- One of a pair of upright guides for the moving seat under a large coil spring.
- Datum: the underside of the mechanism's base plate, which is 20 thick and has an M12 thread for each guide.
- Seat: slides on the guides in 16.2 mm bores. Its upper face is 360 mm below the datum with the spring compressed and 480 mm with it extended. The bores run from 75 mm above that face to 16 mm below it.
- The seat must not come off when the spring's rod is undone, but nothing may stop it in normal travel.
- Load: at half travel the slanting spring rod pushes the seat sideways with about 170 N, 385 mm below the datum. The pair shares it.
- Spring: 545 mm long when free, 68 N/mm. It pushes the seat down. From the extended position the rod's long thread can let it out to its free length; from the compressed one the thread ends 100 mm short of that.
- Greased, in a guarded space below the cabinet's mechanism; 400 a year.

A guide is a straight rod held at its top, so I start from drawn 42CrMo4 bar, 16 mm across, and leave its diameter as it is. It runs in the seat's 16.2 mm bores. Only the ends are turned.

Each guide takes 85 N at 385 mm, which is 33 N m. On 16 mm that bends it with about 80 MPa. At the top, a shoulder is drawn hard against the base plate by an M12 spigot 18 mm long, which stays within the plate's 20 mm.

The length between shoulders is 501 mm. With the spring extended, the seat's underside is at 480 + 16 = 496 mm, so a nut on the lower spigot stands 5 mm clear. It does nothing in service and only catches the seat when the rod is undone. The spring is then 485 mm long, 60 mm short of free, and still pushes with 4 kN. That is 2 kN on each nut, or about 30 MPa in the 9.4 mm neck, which holds. But whoever undid the nuts then would let the seat fly. To take the spring out, the seat must first be in its extended position. Then the nuts come off, while the rod holds the seat, and the rod's thread lets the spring out. Begun with the spring compressed, that thread would end 100 mm short of free, with 6.8 kN still on the seat and no nuts to catch it.

Each thread ends in a neck 9.4 across and 3 long, so that the nut or plate can reach the shoulder.

The model, in build123d:

```python
"""Opening guide. Its nut stands clear of the seat with the spring extended, and only keeps it from coming off.
z = 0 is the underside of the base plate, and z runs down."""

from math import acos, radians, sin, tan
from build123d import *

CRANK_R = 120
SWING = 60
STROKE = 2 * CRANK_R * sin(radians(SWING / 2))
SPRING_L = 360
SEAT_T = 16
GUIDE_D = 16
GUIDE_SPIGOT = 18
OPENING_TRAVEL = STROKE + 5
HERE = Pos()


def corner_arc(before, corner, after):
    """Start, middle and end of a corner's radius; a chamfer is two points, and a sharp corner one."""
    p = Vector(*corner[:2])
    if len(corner) < 3:
        return [p]
    a, b = (Vector(*before[:2]) - p).normalized(), (Vector(*after[:2]) - p).normalized()
    half, r = acos(a.dot(b)) / 2, corner[2]
    if r < 0:
        return [p - a * r, p - b * r]
    return [p + a * (r / tan(half)), p + (a + b).normalized() * (r / sin(half) - r), p + b * (r / tan(half))]


def outline(points, plane=Plane.XY):
    """A closed sketch through corners (u, v), (u, v, radius) or (u, v, -chamfer)."""
    if sum(a[0] * b[1] - b[0] * a[1] for a, b in zip(points, [*points[1:], points[0]])) < 0:
        points = points[::-1]
    arcs = [corner_arc(points[k - 2], points[k - 1], points[k]) for k in range(len(points))]
    edges = []
    for arc, following in zip(arcs, [*arcs[1:], arcs[0]]):
        edges += [Edge.make_three_point_arc(*arc)] if len(arc) == 3 else [Edge.make_line(*arc)] if len(arc) == 2 else []
        edges += [Edge.make_line(arc[-1], following[0])] if (arc[-1] - following[0]).length > 1e-6 else []
    with BuildSketch(plane) as sketch:
        add(Face(Wire(edges)))
    return sketch.sketch


def turn(points, on=HERE, mode=Mode.ADD):
    """Revolves a section of (r, z) corners about the z of a place."""
    revolve(on * outline(points, Plane.XZ), Axis.Z.located(on), mode=mode)


def both_ends(half):
    """A whole section from its half at positive z, mirrored at z = 0."""
    return [(p[0], -p[1], *p[2:]) for p in half[::-1]] + half


travel = OPENING_TRAVEL

half = (SPRING_L + SEAT_T + travel) / 2
end = half + GUIDE_SPIGOT
with BuildPart() as piece:
    turn(both_ends([(GUIDE_D / 2, half), (4.7, half), (4.7, half + 3), (6, half + 3), (6, end - 1.2), (4.8, end), (0, end)]), Pos(0, 0, half))

result = piece.part
```
